This is the window of a toy robot's right eye. A blue lamp shines through it, and it should look like an eye when the lamp is off.

Take x to the side and y up from the head's centre, z forward from its side-to-side axis. The head's skin is a barrel of radius 35 at x 0, curving in sideways on an arc of radius 66.9. The eye's centre is at (-18, 2.8). The face has an 18.2 hole there, with its rim chamfered outside, and a flat seat round the hole at z 25, facing back. A black plate comes up behind to z 23.8 and holds the eye in. From the plate a cup, 15.1 across, reaches forward to 1.4 under the skin; its front has an 8.4 hole for the light.

The toy, 0.47 kg, falls 850 mm onto its face, and the eye must not come out. Make it for 100,000 toys a year.

The lens has to pass light, take a blow from in front and stay in. Polycarbonate is clear and much tougher than acrylic, and injection moulding gives the polish directly.

It is a cap, 18 across in the 18.2 hole, that enters from behind. A flange of 20.4 overlaps the hole by 1.1 all round, so it can't leave forwards. The flange is 1.05 thick in the 1.2 between plate and seat; the 0.15 of play avoids clamping it.

The front follows the head's barrel and stands 0.3 proud of it. It is 1.5 thick, with a side wall of about 1.25, so the hollow is 15.5 across and clears the black cup by 0.2.

A ring groove, 8.4 across in the middle, 0.6 wide and 0.3 deep, lies right over the edge of the cup's light hole. It draws a pupil even when the lamp is off.

The model, in build123d:

```python
"""Eye lens right."""

import math
from functools import cache
from build123d import *

FRONT = 1
PIN_DRAFT = 0.7
PLAY = 0.15
LINE_W = 0.6
FAR = 45  # beyond every shell
HEAD_R, HEAD_END_R, HEAD_HALF = 35, 24.8, 35.5
RIM_X = 40.5
EYES = [(-18, 2.8), (18, 2.8)]
EYE_D = 18
EYE_SEAT = 25
EYE_FLANGE_D = 20.4
EYE_RING_R = 4.2
INSERT_Z = (21.6, 23.8)


def slope(degrees):
    return math.tan(math.radians(degrees))


def pin(at, d, z0, z1, draft=0):
    """A round pin, d across at z0, narrowing toward z1 by its draft."""
    place, length = Plane((*at, z0), x_dir=(1, 0, 0), z_dir=(0, 0, z1 - z0)), abs(z1 - z0)
    return Solid.make_cone(d / 2, d / 2 - length * slope(draft), length, place) if draft else Solid.make_cylinder(d / 2, length, place)


def common(shape, *others):
    for other in others:
        shape = Part(shape.intersect(other).solids())
    return shape


def less(shape, *others):
    return Part(shape.cut(*others).solids())


def turned(*profile, side=0):
    """A body about x from runs of (x, radius): two points are a line, more a spline. With side, only that half."""
    points = [[Vector(x, r, 0) for x, r in run] for run in profile]
    edges = [Edge.make_spline(run) for run in points if len(run) > 2]
    path = [[Vector(points[0][0].X, 0, 0)], *points, [Vector(points[-1][-1].X, 0, 0)]]
    edges += [Edge.make_line(*run) for run in points if len(run) == 2]
    edges += [Edge.make_line(a[-1], b[0]) for a, b in zip(path, path[1:] + path[:1]) if (a[-1] - b[0]).length > 1e-6]
    face = Face(Wire(edges))
    return Solid.revolve(face, 180, Axis((0, 0, 0), (side, 0, 0))) if side else Solid.revolve(face.rotate(Axis.X, -90), 360, Axis.X)


def barrel_run(inset, half, start=None):
    """The head's outline from ear to ear, or from start on: an arc."""
    radius, start = (HEAD_HALF ** 2 + (HEAD_R - HEAD_END_R) ** 2) / (2 * (HEAD_R - HEAD_END_R)), start or -half
    return [(x, HEAD_R - radius + math.sqrt((radius - inset) ** 2 - x * x)) for x in (start + (half - start) * k / 8 for k in range(9))]


@cache
def barrel(inset, side=0):
    return turned(barrel_run(inset, RIM_X), side=side)


@cache
def make_eye_lens_left():
    at = EYES[1]
    with BuildPart() as lens:
        add(common(barrel(-0.3, FRONT), pin(at, EYE_D, EYE_SEAT - 0.5, FAR, PIN_DRAFT)))
        add(pin(at, EYE_FLANGE_D, INSERT_Z[1], EYE_SEAT - PLAY))
        add(common(barrel(1.2, FRONT), pin(at, EYE_D - 2.5, INSERT_Z[1] - 1, FAR, PIN_DRAFT)), mode=Mode.SUBTRACT)
        add(less(pin(at, 2 * EYE_RING_R + LINE_W, EYE_SEAT, FAR), pin(at, 2 * EYE_RING_R - LINE_W, 0, FAR), barrel(0, FRONT)), mode=Mode.SUBTRACT)
    return lens.part


shape = make_eye_lens_left()
about = Plane.YZ

with BuildPart() as piece:
    add(shape)
    if about:
        mirror(about=about, mode=Mode.REPLACE)

result = piece.part
```
